- Keeps a wrench's fixed jaw from lifting or sliding out of its slot. The jaw's keel takes the working drag, so the pin should see no more than about 2 kN across it.
- Passes through two iron side walls with 4.1 mm holes and, between them, the keel with a 4.2 mm hole.
- The walls' outer faces are flat and 25.4 mm apart. Whatever stands out beyond them rubs against hands and tool bags.
- It must stay in through shocks and drops, yet a workshop must be able to remove it to change the jaw.
- Wet, oily surroundings; 50,000 a year.

A plain pin could creep out under shock, so this one is a rivet with a head on each side. It is cold-headed from soft C10C wire, tumbled and blackened. The second head is formed after fitting, which is why the steel must be soft. To change the jaw, one head is ground off.

The 4 mm shank passes freely through both hole sizes. In double shear, 2 kN on 2 × 12.6 mm² is only 80 MPa, so strength does not ask for more.

The shank is 25.4 mm long between the heads. Each head is a low dome, 5.5 mm across and 1.4 mm high: it overlaps the 4.1 mm hole by 0.7 mm all round and has no edge to catch a hand.

The model, in CadQuery:

```python
"""Heel pin."""

import math

import cadquery as cq

BAND_Z = 12.7
HEAD_D = 5.5
HEAD_H = 1.4
PIN_D = 4

# Domed head
DOME_R = ((HEAD_D / 2) ** 2 + HEAD_H**2) / (2 * HEAD_H)
DOME_Z = BAND_Z + HEAD_H - DOME_R


def whole(half):
    """The half and its mirror image across the XY plane, at the pin's mid-length."""
    return half.union(half.mirror("XY"), clean=False)


half = (
    cq.Workplane("XZ")
    .moveTo(0, 0)
    .lineTo(PIN_D / 2, 0)
    .lineTo(PIN_D / 2, BAND_Z)
    .lineTo(HEAD_D / 2, BAND_Z)
    .threePointArc(
        (HEAD_D / 4, DOME_Z + math.sqrt(DOME_R**2 - (HEAD_D / 4) ** 2)),
        (0, BAND_Z + HEAD_H),
    )
    .close()
    .revolve(360, (0, 0), (0, 1))
)

result = whole(half)
```
